Behind this door are the electrics in the side of a warehouse vehicle. It also carries a camera that looks outward. Positions are from the middle of the opening's hinge edge, which is on the left as seen from outside.

1. Opening 494 wide, 122 high, with the door flush in it.
2. The hinge pin is 9 in from the edge and 7 behind the outer face. Its leaf, 66 high, is welded to the door's back. The door opens 90°.
3. Latch: body 24 × 82 under a 30 × 92 face, centred 448 across at mid-height.
4. Camera: body 52 × 48 under a 60 × 56 bezel, centred 247 across and 15 up, about 0.2 kg.
5. A stop behind the latch edge overlaps the opening by 10, over the middle 70 of its height.
6. It is opened by hand, in dry halls with people passing.

Annual need: 120.

A flat sheet 490 long would flex between hinge and latch, so the long edges are folded in. The door becomes a shallow pan of 2 mm DC01, laser cut and bent. The folds reach 16 mm in from the face. I leave the two short edges flat: the hinge leaf lies against one, and the stop meets the back of the other.

All round there is a 2 mm gap to the opening, so the skin measures 490 × 118. The fold ends are cut back at 45°.

The latch and camera holes are 0.5 larger than the bodies, which the wider faces cover. The camera's hole ends about 20 mm below the door's upper edge, which leaves room behind the skin for a clamp.

The part in build123d (millimetres):

```python
"""Side door."""

from build123d import *

SHEET, BEND_R = 2, 2
SIDE_DOOR_W = 494
UPPER_DOOR_H = 122
DOOR_GAP, DOOR_FLANGE = 2, 12
LATCH_BOX = (24, 82)
UPPER_LATCH_EDGE = 46
CAMERA_RISE = 15
CAMERA_BOX = (52, 48)
CUT = Mode.SUBTRACT


def pad(points, depth, plane=Plane.XY, radius=0, mode=Mode.ADD):
    """A polygon, extruded along the plane's normal."""
    with BuildSketch(plane) as sketch:
        Polygon(*points, align=None)
        if radius:
            fillet(sketch.vertices(), radius)
    extrude(sketch.sketch, amount=depth, dir=plane.z_dir, mode=mode)


def slab(size, radius, depth, at=((0, 0),), plane=Plane.XY, mode=Mode.ADD):
    """Rounded rectangles, extruded."""
    with BuildSketch(plane) as sketch:
        with Locations(*at):
            RectangleRounded(*size, radius) if radius else Rectangle(*size)
    extrude(sketch.sketch, amount=depth, dir=plane.z_dir, mode=mode)


def bend(edge, length, angle=90, t=SHEET, r=BEND_R):
    """A bend at the x axis of a plane on the sheet's outer face, running on along its y. Gives the plane of the next flat."""
    axis = Axis(edge.from_local_coords((0, 0, -t - r)), -edge.x_dir)
    with BuildSketch(Plane(edge.origin, x_dir=edge.x_dir, z_dir=edge.y_dir)) as sketch:
        Rectangle(length, t, align=(Align.CENTER, Align.MIN))
    revolve(sketch.sketch, axis, angle)
    return Plane(edge.location * Pos(0, 0, -t - r) * Rot(-angle, 0, 0) * Pos(0, 0, t + r))


def flange(edge, root, tip, reach, t=SHEET):
    """The flat after a bend, root wide where it starts and tip wide where it ends."""
    pad([(-root / 2, 0), (root / 2, 0), (tip / 2, reach), (-tip / 2, reach)], -t, edge)
    return Plane(edge.from_local_coords((0, reach, 0)), x_dir=edge.x_dir, z_dir=edge.z_dir)


def door_pan(start, end, height, latch):
    """A skin with its upper and lower edges folded in, and the cut-out of the latch."""
    flat, width, middle = height / 2 - DOOR_GAP - BEND_R - SHEET, end - start - 2 * DOOR_GAP, (start + end) / 2
    slab((width, 2 * flat), 0, -SHEET, [(middle, 0)])
    for s in (-1, 1):
        inward = bend(Plane((middle, s * flat, 0), x_dir=(s, 0, 0), z_dir=(0, 0, 1)), width)
        flange(inward, width, width - 2 * DOOR_FLANGE, DOOR_FLANGE)
    slab([s + 0.5 for s in LATCH_BOX], 2, -SHEET, [latch], mode=CUT)


def upper_door(width):
    door_pan(0, width, UPPER_DOOR_H, (width - UPPER_LATCH_EDGE, 0))
    slab([s + 0.5 for s in CAMERA_BOX], 4, -SHEET, [(width / 2, CAMERA_RISE)], mode=CUT)


with BuildPart() as door:
    upper_door(SIDE_DOOR_W)

result = door.part
```
